Sealing belts in a bag sealer are kept tight by sprung idler wheels. This is the sliding block that carries one idler; 3,000 a year.

Datum: the idler's axis at the underside of a 6 mm plate; +x is the way the spring pushes. The plate has a window 16.4 wide, from x -28 to +24. The block slides in it, 6 mm back for a belt change.

The idler's axle clamps to the block at z -25 with an M6 screw from below. The belt pulls with 50 N toward -x at z -42. The spring, 13 mm across, pushes with 50 N at z -17; its end rests at x -16.

Above the plate a keeper bar, held by two M4 screws at x ±9, rests on a fixed adjusting screw at x +53, z +6.8. Turning that screw must tilt the idler a little to track the belt, with no play.

Belt and spring pull at different heights, 25 mm apart, so the block always wants to tip with 50 x 25 = 1,250 Nmm. I use that to take out the play: the block should touch the plate at one end only, and the adjusting screw holds the other.

The body is 44 x 30 x 25 mm, with a tongue 16 wide in the plate's window. Its top is milled 0.5 mm lower everywhere except a heel 6 mm long at x -22. Heel and adjusting screw are 75 mm apart, so each carries only 17 N and the block slides without jamming. The tongue stands 6.8 mm high, which keeps the keeper 0.8 mm off the plate and leaves room to tilt.

I saw it from 6061 flat bar, mill it and drill it in a jig. A pocket 13.5 across and 6 deep holds the spring. The M6 thread is 13 deep and ends well clear of the pocket.

CAD program (OpenSCAD, mm):

```openscad
// Slide seat. The belt's pull presses its heel up on the plate and its keeper
// down on the tracking screw, so neither has play.

$fn = 96;
eps = 0.01;

CHASSIS = 6;
SLIDE_END = 22;
SLIDE_W = 30;
SLIDE_H = 25;
TONGUE_W = 16;
IDLER_SEAT = [SLIDE_END, CHASSIS + 0.8];
HEEL_L = 6;
HEEL_H = 0.5;
KEEPER_PITCH = 18;
SPRING_D = 13;
SPRING_Z = -17;
SPRING_FLOOR = 16;

// A solid of revolution about z from [diameter, z] corners.
module turned(profile) {
    rotate_extrude()
        polygon([for (p = profile) [p[0] / 2, p[1]]]);
}

// A drilled hole below z = 0, with the drill's point.
module blind(d, depth) {
    turned([[0, eps], [d, eps], [d, -depth], [0, -depth - 0.3 * d]]);
}

PITCH = [[3, 0.5], [4, 0.7], [5, 0.8], [6, 1], [8, 1.25]];

// A blind thread below z = 0, drilled three pitches deeper.
module tapped(d, depth) {
    pitch = lookup(d, PITCH);
    core = d - pitch;
    floor_z = depth + 3 * pitch;
    turned([
        [0, eps], [d, eps], [d, -depth], [core, -depth],
        [core, -floor_z], [0, -floor_z - 0.3 * core]
    ]);
}

// It hangs by its tongue in a window of the plate; the axle's thread is on z.
module slide_block(heel, tongue, keeper_x) {
    difference() {
        union() {
            translate([-heel, -SLIDE_W / 2, -SLIDE_H])
                cube([heel + SLIDE_END, SLIDE_W, SLIDE_H]);
            translate([-heel, -TONGUE_W / 2, -SLIDE_H])
                cube([heel + SLIDE_END, TONGUE_W, SLIDE_H + tongue]);
        }
        for (x = [keeper_x - KEEPER_PITCH / 2, keeper_x + KEEPER_PITCH / 2])
            translate([x, 0, tongue])
                tapped(4, 9);
        // axle thread
        translate([0, 0, -SLIDE_H])
            rotate([180, 0, 0])
                tapped(6, 13);
        // spring hole
        translate([-heel, 0, SPRING_Z])
            rotate([0, -90, 0])
                blind(SPRING_D + 0.5, heel - SPRING_FLOOR);
    }
}

module relief() {
    r = 5;
    for (side = [-1, 1])
        translate([HEEL_L, side * (TONGUE_W + SLIDE_W) / 2, -HEEL_H])
            linear_extrude(HEEL_H + eps)
                hull()
                    for (x = [-1, 1], y = [-1, 1])
                        translate([x * (SLIDE_END - r), y * (SLIDE_W / 2 - r)])
                            circle(r);
}

difference() {
    slide_block(IDLER_SEAT[0], IDLER_SEAT[1], 0);
    relief();
}
```
